This ring joins a robot's swivel reducer to the turret that it turns. Heights are from the reducer's output face, radii from the swivel axis.

- Below: output face with a 215 mm rim and twelve M12 threads on a 184 mm circle. The fixed case flange, 300 mm across, has its top at -13; the fixed neck's top is at -40.
- A 300 × 325 × 12 mm shaft seal runs on that flange's rim and turns with the ring.
- Above: a flat steel platform at +55, with twelve M12 screws and two 10 mm dowels on a 316 mm circle.
- Side: a stop dog, 30 mm wide, held by two M10 screws at +16 and +38. Its root reaches in to radius 160. Its tail hangs down from radius 168 outward, and must be free to bend sideways. Counter-clockwise from the dog, seen from above, the dowels lie at 60 and 240 degrees, the platform's screws at 15 and every 30 from there, and the output's threads at 0 and every 30 from there.
- A turning hollow shaft, 80 mm across, passes the middle with the cables inside it.
- Sensors and their nuts stand outside radius 180.
- Load: 10.2 kN m tilting, 4 kN m torque.
- 150 a year.

The ring must step from a 184 mm bolt circle to a 316 mm one, hold a seal and leave screw heads below the platform. Cutting that from solid would waste about half the blank, so it is sand cast in ductile iron and turned on both sides.

- A 29 mm web takes the inner screws. The worst one sees 4 × 10,200/(12 × 0.184) = 18.5 kN, and an outer one 10.8 kN.
- A dish 260 mm wide and 26 mm deep hides the inner screw heads.
- The underside has a 5 mm deep centring bore over the output and a 325 mm seal seat. The rim ends at -37, 3 mm above the neck.
- The outside is 352 mm, inside the sensors' circle.
- The dog's slot is milled 30.15 mm wide to radius 160. Below it a flat at radius 168 lets the tail bend.
- The middle is bored to 100 mm, which clears the turning shaft by 10 mm all round.

CAD program (CadQuery, mm):

```python
"""Turntable. The reducer's output face, from which the brief counts its heights, is z = 303 here."""

import math
import cadquery as cq

WIDE_SLIP = 0.15  # where spigot or bore is milled, and the screws' friction holds the place; round a bought ring it goes on the bore
PILOT_DEPTH = 3
NECK_TOP = 263
DOG_ANGLE = 210
DOG_W, DOG_T, DOG_TAIL, DOG_ROOT_Z = 30, 32, 24, 308  # its root lies in a slot in the solid of the collar
DOG_FLOOR = 160
DOG_SCREWS_Z = (319, 341)
SWIVEL_GEAR = dict(ratio=81, flange=300, flange_t=30, pcd=275, count=12, sunk=10.8, body=250, depth=85, output=215, height=43, output_pcd=184, output_count=12, shaft=80, tube=56)
SWIVEL_GEAR_Z = NECK_TOP - PILOT_DEPTH
COLLAR_D, COLLAR_Z, DISH_Z, DISH_D, TABLE_BORE, TABLE_PILOT, TABLE_PCD, TABLE_COUNT = 352, 266, 332, 260, 100, 5, 316, 12
SWIVEL_SEAL = (SWIVEL_GEAR["flange"], 325, 12)
PLATFORM_Z = 358
DOWEL_SEAT = 9.98
PITCH = {3: 0.5, 4: 0.7, 5: 0.8, 6: 1, 8: 1.25, 10: 1.5, 12: 1.75}  # ISO coarse threads
TAP_DRILL = {3: 2.5, 4: 3.3, 5: 4.2, 6: 5, 8: 6.8, 10: 8.5, 12: 10.2}
CLEAR = {3: 3.4, 4: 4.5, 5: 5.5, 6: 6.6, 8: 9, 10: 11, 12: 13.5}


def revolved(profile):
    """A body of revolution about z, from corners (radius, height)."""
    return cq.Workplane("XZ").polyline(profile).close().revolve(360, (0, 0, 0), (0, 1, 0))


def pattern(shape, spots):
    """The shape at each of the spots, a workplane with points on it."""
    return spots.eachpoint(lambda loc: shape.val().moved(loc), useLocalCoordinates=True)


def blind(diameter, depth, spots, point=140):
    """Holes that end in the drill's point."""
    r = diameter / 2
    return pattern(revolved([(0, 0), (r, 0), (r, -depth), (0, -depth - r / math.tan(math.radians(point / 2)))]), spots)


def tapped(size, depth, spots):
    """Blind tapped holes: the thread, three pitches of core hole and the drill's point."""
    core, deep = TAP_DRILL[size] / 2, depth + 3 * PITCH[size]
    return pattern(revolved([(0, 0), (size / 2, 0), (size / 2, -depth), (core, -depth), (core, -deep), (0, -deep - core * math.tan(math.radians(20)))]), spots)


def top(height):
    return cq.Workplane("XY", origin=(0, 0, height))


SWIVEL_OUTPUT_BOLTS = top(DISH_Z).polarArray(SWIVEL_GEAR["output_pcd"] / 2, 0, 360, SWIVEL_GEAR["output_count"])
TABLE_BOLTS = top(PLATFORM_Z).polarArray(TABLE_PCD / 2, 15, 360, TABLE_COUNT)
TABLE_DOWELS = top(PLATFORM_Z).polarArray(TABLE_PCD / 2, 90 - DOG_ANGLE, 360, 2)
HUB_Z = SWIVEL_GEAR_Z + SWIVEL_GEAR["height"]
DOG_SLOT, DOG_SLOT_R, DOG_FLAT = DOG_W + WIDE_SLIP, 7.94, DOG_FLOOR + DOG_T - DOG_TAIL
DOG_SLOT_Z = DOG_ROOT_Z - 8


def turntable_section():
    pilot, seal, roof = (SWIVEL_GEAR["output"] + WIDE_SLIP) / 2, SWIVEL_SEAL[1] / 2, HUB_Z - TABLE_PILOT
    return [(TABLE_BORE / 2, HUB_Z), (pilot, HUB_Z), (pilot, roof + 1), (pilot + 1, roof), (seal - 8, roof), (seal - 8, COLLAR_Z + SWIVEL_SEAL[2]), (seal, COLLAR_Z + SWIVEL_SEAL[2]), (seal, COLLAR_Z + 1), (seal + 1, COLLAR_Z),
            (COLLAR_D / 2 - 1, COLLAR_Z), (COLLAR_D / 2, COLLAR_Z + 1), (COLLAR_D / 2, PLATFORM_Z - 1), (COLLAR_D / 2 - 1, PLATFORM_Z), (DISH_D / 2, PLATFORM_Z), (DISH_D / 2 - 8, DISH_Z), (TABLE_BORE / 2, DISH_Z)]


def rim(radius, height):
    """Picks the circular edge of this radius at this height."""
    return lambda e: abs(e.radius() - radius) < 0.01 and abs(e.Center().z - height) < 0.01


# z is the height above the floor; the dog's slot faces +x, and a flat below it leaves the tail free to bend
table = (
    revolved(turntable_section())
    .edges("%CIRCLE").filter(rim(SWIVEL_SEAL[1] / 2 - 8, HUB_Z - TABLE_PILOT)).fillet(4)
    .edges("%CIRCLE").filter(rim(DISH_D / 2 - 8, DISH_Z)).fillet(6)
)

slot = cq.Workplane("XY").box(COLLAR_D - DOG_FLAT, DOG_SLOT, PLATFORM_Z, centered=(False, True, False)).translate((DOG_FLAT, 0, 0))
flat = cq.Workplane("XY").box(COLLAR_D - DOG_FLAT, 2 * COLLAR_D, DOG_SLOT_Z, centered=(False, True, False)).translate((DOG_FLAT, 0, 0))
seat = (
    cq.Workplane("XY")
    .box(COLLAR_D - DOG_FLOOR, DOG_SLOT, 200, centered=(False, True, False))
    .edges("|X").fillet(DOG_SLOT_R)
    .translate((DOG_FLOOR, 0, DOG_SLOT_Z))
)
table = table.cut(slot).cut(flat).cut(seat)

table = (
    table
    .cut(SWIVEL_OUTPUT_BOLTS.circle(CLEAR[12] / 2).extrude(-DISH_Z))
    .cut(tapped(12, 24, TABLE_BOLTS))
    .cut(blind(DOWEL_SEAT, 18, TABLE_DOWELS))
    .cut(tapped(10, 21, cq.Workplane("YZ", origin=(DOG_FLOOR, 0, 0)).pushPoints([(0, z) for z in DOG_SCREWS_Z])))
)

result = table
```
